Design the arm that holds a rear motor of a 7 inch quadcopter. Each frame has one on the left and one on the right, so 1,000 a year.

Positions for the left side, from the frame's centre, x forward and y left, in mm:
- motor axis (-94, 121): four M3 screws on a 19 circle, a 28 base and a shaft end needing a 7 hole
- clamp screws, M3: (-2.6, 34.3) and (5.7, 26.4)
- standoff screw, M3: (-4, 15.5)
- board stack screw, M3: (16.75, 15.25). It must stay in place when the arm is pulled out along its length.

Flat plates clamp the root from above and below. Their edge crosses the arm 120 from the motor. Other arms begin at y = 0 and x = 32. A soft guard will snap over the motor end.

The motor lifts with 20 N and should rise no more than 2 mm.

A flat arm can be turned over, so one shape with equal chamfers and lead-ins on both faces serves left and right. It is routed from 5.5 mm woven carbon sheet.

The motor pad is about 23 mm wide. From there the shank runs 11 mm wide, growing to about 13 mm at the clamp's edge. Stress there is 20 x 120 / (13 x 5.5² / 6) = 37 MPa, which the carbon bears easily.

Stiffness decides the material. In woven carbon sheet of about 50 GPa the motor rises by 20 x 120³ / (3 x 50,000 x 160) = 1.4 mm, within the 2 mm allowed. Phenolic laminate is cheaper, but at 8 GPa the same arm would give 9 mm, so only carbon should fly. Each arm is cut with one set of fibres along its length: at 45° to them the sheet is only about a third as stiff, and would miss the 2 mm.

The root fills the corner up to the neighbouring arms, with 0.05 mm left at each joint line. A 3.4 mm notch, open at the inner end, lets the arm slide off the stack screw. The 0.5 mm edge chamfer gives the guard something to snap over.

CAD program (build123d, mm):

```python
"""Rear arm. The origin lies on the motor's axis at mid-thickness, with x outward along the arm."""

from build123d import *

M3_CLEAR = 3.2
HOLE_CHAMFER = 0.3
ARM_T = 5.5  # woven carbon sheet, one set of fibres along x
EDGE_CHAMFER = 0.5
REAR_MOTOR, REAR_ANGLE = (-94, 121), 136.5
MOTOR_CIRCLE = 19
MOTOR_RELIEF = 7
REAR_NUT_AT = 126
NUT_PITCH = 11.5
MIDDLE_POST = (-4, 15.5)
STACK_X, STACK_PITCH = 32, 30.5  # flight stack: 30.5 x 30.5, M3
MOTOR_PAD = [(8.5, 0, 1.6), (12, 3.5, 1.5), (12, 8.5, 3), (8, 11.7, 4), (0, 9.7, 10), (-9, 11.7, 4), (-16, 6.2, 12), (-30, 5.5, 60)]
BUTT = 0.05  # half the gap between roots
NOTCH_W = 3.4  # open notch round the stack screw
REAR_ROOT = [(-22, 60.8, 200), (0, 41.7, 100), (STACK_X - BUTT, 14.5, 1), (STACK_X - BUTT, 10, 1), (21, BUTT, 1), (5, BUTT, 1),
             (3, 8, 4), (-8.7, 11, 4), (-9.8, 32.5, 6), (-30, 52.2, 100)]  # from the frame's centre


def rounded(points):
    """The face inside an outline, each corner rounded by its radius."""
    corners = [Vector(p[0], p[1]) for p in points]
    clockwise = sum(a.cross(b).Z for a, b in zip(corners, corners[1:] + corners[:1])) < 0
    with BuildSketch() as sketch:
        Polygon(*(corners[::-1] if clockwise else corners), align=None)
        for corner, point in zip(corners, points):
            if len(point) > 2 and point[2]:
                fillet(sketch.vertices().sort_by_distance(corner)[0], point[2])
    return sketch.sketch


def mirrored(points):
    return [(p[0], -p[1], *p[2:]) for p in points]


def pairs(*points):
    """Each point on the left, and its twin on the right."""
    return [(x, side * y) for x, y in points for side in (1, -1)]


def square(x, pitch):
    return pairs((x + pitch / 2, pitch / 2), (x - pitch / 2, pitch / 2))


def arm_place(motor, angle, side=1, z=0):
    """On a motor's axis, with x outward along its arm."""
    return Location((motor[0], side * motor[1], z), (0, 0, side * angle))


def on_arm(points, motor, angle):
    """Points of the frame, in the coordinates of a left arm."""
    local = [(arm_place(motor, angle).inverse() * Pos(p[0], p[1])).position for p in points]
    return [(q.X, q.Y, *p[2:]) for p, q in zip(points, local)]


def nut_places(motor, angle, first):
    places = [(arm_place(motor, angle) * Pos(-first - k * NUT_PITCH, 0)).position for k in range(2)]
    return [(p.X, p.Y) for p in places]


REAR_NUTS = nut_places(REAR_MOTOR, REAR_ANGLE, REAR_NUT_AT)
STACK_HOLES = square(STACK_X, STACK_PITCH)
motor = REAR_MOTOR
angle = REAR_ANGLE
root = REAR_ROOT
nuts = REAR_NUTS
post = MIDDLE_POST
stack_screw = STACK_HOLES[2]

outline = rounded(MOTOR_PAD + on_arm(root[::-1], motor, angle) + mirrored(MOTOR_PAD[:0:-1]))
(notch_x, notch_y), = on_arm([stack_screw], motor, angle)
with BuildPart() as part:
    with BuildSketch():
        add(outline)
        with Locations((notch_x - 15, notch_y)):
            SlotCenterToCenter(30, NOTCH_W, mode=Mode.SUBTRACT)
    extrude(amount=ARM_T / 2, both=True)
    levels = part.edges().group_by(Axis.Z)
    chamfer(levels[0] + levels[-1], EDGE_CHAMFER)
    for turn in (0, 180):
        with Locations(Rot(turn, 0, 0) * Pos(0, 0, ARM_T / 2)):
            CounterSinkHole(MOTOR_RELIEF / 2, MOTOR_RELIEF / 2 + HOLE_CHAMFER, ARM_T, 90)
            with PolarLocations(MOTOR_CIRCLE / 2, 4, 45):
                CounterSinkHole(M3_CLEAR / 2, M3_CLEAR / 2 + HOLE_CHAMFER, ARM_T, 90)
        with Locations(*on_arm([*nuts, post], motor, angle)), Locations(Rot(turn, 0, 0) * Pos(0, 0, ARM_T / 2)):
            CounterSinkHole(M3_CLEAR / 2, M3_CLEAR / 2 + HOLE_CHAMFER, ARM_T, 90)

result = part.part
```
